Every aileron and tail surface on a survey drone is moved by a pushrod, through a small lever that is fixed in the surface. Measure from the hinge line, which lies in the top skin. The rod's ball link is 5 mm wide and held by an M2 screw whose axis runs parallel to the hinge, 4 mm aft of it and 27.5 mm below. The surface is hollow. Its upper skin is 0.8 mm thick, its lower skin lies 8 to 13 mm down where the lever can enter, and its nose slopes back for the first 9 mm or so. The surface swings up to 25° each way, and the fixed wing's lower skin ends right at the hinge, 14 mm down in the tail and 17 mm in the wing. The servo can push or pull with 61 N, and with 91 N when a tail surface is fully up and the servo's arm stands aslant to the rod. Sun and rain reach the part, and 600 are needed a year.

The eye sits almost under the hinge, but the hollow nose leaves nothing to hold there. So the horn is rooted from 16 to 28 mm aft. It goes up through the lower skin until it meets the upper one, and is bonded to both.

From the root it sweeps forward to the eye. The sloping front edge stays below the fixed wing when the surface goes down by 25° and the eye swings forward.

The horn is a flat plate 3 mm thick. At its neck, 11 mm deep, 61 N bends and pulls it with 10 MPa, and the link sitting beside it adds 13. With a tail surface fully up, 91 N bends the neck at a lever of 13 mm instead of 9, and the two come to 21 and 15 MPa. Where the horn leaves the tail's lower skin the lever is 22 mm, but the plate is 12 mm wide there and bears about as much. The sum of some 36 MPa stays below PA12's limit of some 48; a stalled servo is still to be tested. The neck owes its depth to the root's lower rear corner, which lies 20 mm below the hinge. With that corner at 14 mm the neck would be only 7 mm deep and bear 51 and 18 MPa: the horn would break before the servo stalls. The 2.2 mm eye takes the M2 screw, and the two front corners are rounded by 3 mm.

It is sintered in nylon powder, many to a batch, and painted against the sun.

The part in CadQuery (millimetres):

```python
"""Control horn."""

import cadquery as cq

FOIL_WALL = 0.8
PLY = 3
HORN_ROOT = (16, 28)
HORN_EYE = (4, -27.5)


(u0, u1), top = HORN_ROOT, -FOIL_WALL - 0.1
eye = cq.Workplane("XZ").pushPoints([HORN_EYE]).circle(2.2 / 2).extrude(PLY, both=True)
horn = (
    cq.Workplane("XZ")
    .polyline([(u0, top), (u0, -14), (-1, -26), (3, -33.5), (u1, -20), (u1, top)])  # the low rear corner makes the neck 11 deep
    .close()
    .extrude(PLY / 2, both=True)
    .edges("|Y")
    .edges("<X or <Z")
    .fillet(3)
    .cut(eye)
)

result = horn
```
